- This is the hot plate in the lid of a thermal cycler. It presses on the caps of 48 sample tubes and keeps water from condensing under them.
- Datum: the middle of the tube pattern. Caps are 7 mm across, 6 in x by 8 in y, at 9 mm pitch.
- On top lies a 60 x 76 mm foil heater of 48 W, with 12.5 mm holes at the centre and at (±19, ±26).
- Through the outer four holes, springs of 11.5 mm press on the plate. A 4 mm shoulder screw inside each holds the plate; its M3 end is 4 mm long.
- A nut, 11.6 mm across, may land on the centre of the top when the springs are fully squeezed.
- The lid leaves 79 x 98 mm of room.
- It must reach 100 °C within 5 min in a 25 °C room.
- Design load: 120 N in all, from the caps.
- Wiped with 70% ethanol; condensate wets it.
- Yearly need: 1,500.

Even heat and even pressure on 48 caps call for a stiff plate that conducts well. It is milled from 6061-T6 and anodised black against condensate and ethanol, with the threads masked.

- **Pressing face:** a 60 x 76 mm pad, raised 0.5 mm. The caps span 52 x 70 mm, so it passes them by 4 and 3 mm, and it lies straight under the heater.
- **Body:** 73 x 84 mm, which leaves 3 mm to the lid at each side.
- **Thickness:** 5 mm over the pad. The 4 mm screw ends stop 1 mm short of the caps.
- **Stiffness:** with all tubes loaded, each half sees 60 N x (26 - 18) mm = 480 N mm. On a section of 73 x 4.5 mm that is 2 MPa, so it stays flat.
- **Warm-up:** about 80 g, so 80 x 0.9 x 75/48 = 113 s before losses. That leaves margin within 5 min, which is still to be tested.
- **Holes:** only the four M3 threads, so the centre stays solid where the nut may land.

The model, in OpenSCAD:

```openscad
// Platen.

$fn = 96;

PLATEN = [73, 84];
PLATEN_PAD = [60, 76];
PLATEN_R = 4;
PAD_H = 0.5;
PLATEN_T = 5;
SPRINGS = [for (y = [-26, 26], x = [-19, 19]) [x, y]];

eps = 0.01;

module rounded_rectangle(size, r) {
    offset(r = r)
        square([size[0] - 2 * r, size[1] - 2 * r], center = true);
}

module platen() {
    difference() {
        union() {
            linear_extrude(PAD_H + eps)
                rounded_rectangle(PLATEN_PAD, PLATEN_R);
            translate([0, 0, PAD_H])
                linear_extrude(PLATEN_T - PAD_H)
                    rounded_rectangle(PLATEN, PLATEN_R);
        }
        for (p = SPRINGS)
            translate([p[0], p[1], -eps])
                cylinder(r = 1.5, h = PLATEN_T + 2 * eps);
    }
}

platen();
```
